Each side of a welding robot's forearm has a toothed belt under a cast cover. The cover needs a seal against the forearm's flat machined face.

- The cover's rim follows two arcs, R45 about the origin and R54 about x = 287 mm, joined by tangents. Its wall is 3.5 mm thick there, with a casting's scatter.
- Six M4 screws pass bosses of 14 mm that run out into the wall, at (54, ±37), (180, ±41) and (315, ±34).
- Pulleys and belt run inside the rim, and nothing may hang into their way.
- Fume and metal dust must stay out.
- The same seal should serve both sides; 400 a year.

The rim is narrow and lies on a flat face, so a thin sheet gasket suits it: 0.8 mm NBR, laser-cut. Its shape is symmetrical about the long axis and the sheet has no front or back, so one part fits both covers.

Outside, it matches the cover's rim. Inside, it is cut 4 mm from that edge, which is 0.5 mm past the nominal wall. A wall that is cast slightly thick still bears on rubber over its full width, and the belt's room stays free.

At the six screws the band widens to the shape of the bosses, with 4.5 mm holes. The bosses then rest on the same thickness as the rim, so tightening a screw doesn't tilt or bend the cover. These tabs also keep the long, thin ring in place while the cover is put on.

CAD program (OpenSCAD, mm):

```openscad
// Cover gasket.

$fn = 360;

CLEARANCE = 4.5;  // M4
GASKET_T = 0.8;

COVER_R = [45, 54];
COVER_L = 287;
COVER_WALL = 3.5;
COVER_SPOTS = [for (p = [[54, 37], [180, 41], [315, 34]], side = [-1, 1]) [p[0], side * p[1]]];
COVER_BOSS_D = 14;

// A sketch round two circles: r0 at the origin, r1 at x = length.
module stadium(r0, r1, length) {
    hull() {
        circle(r0);
        translate([length, 0]) circle(r1);
    }
}

// A sketch round a screw of the cover that runs out into the nearest wall.
module cover_boss(x, y) {
    outward = atan2(y, max(x - COVER_L, 0));
    translate([x, y])
        rotate(outward)
            stadium(COVER_BOSS_D / 2, COVER_BOSS_D / 2 + 4, 12);
}

module gasket() {
    linear_extrude(GASKET_T)
        difference() {
            stadium(COVER_R[0], COVER_R[1], COVER_L);
            difference() {
                stadium(COVER_R[0] - COVER_WALL - 0.5, COVER_R[1] - COVER_WALL - 0.5, COVER_L);
                for (p = COVER_SPOTS) cover_boss(p[0], p[1]);
            }
            for (p = COVER_SPOTS) translate(p) circle(d = CLEARANCE);
        }
}

gasket();
```
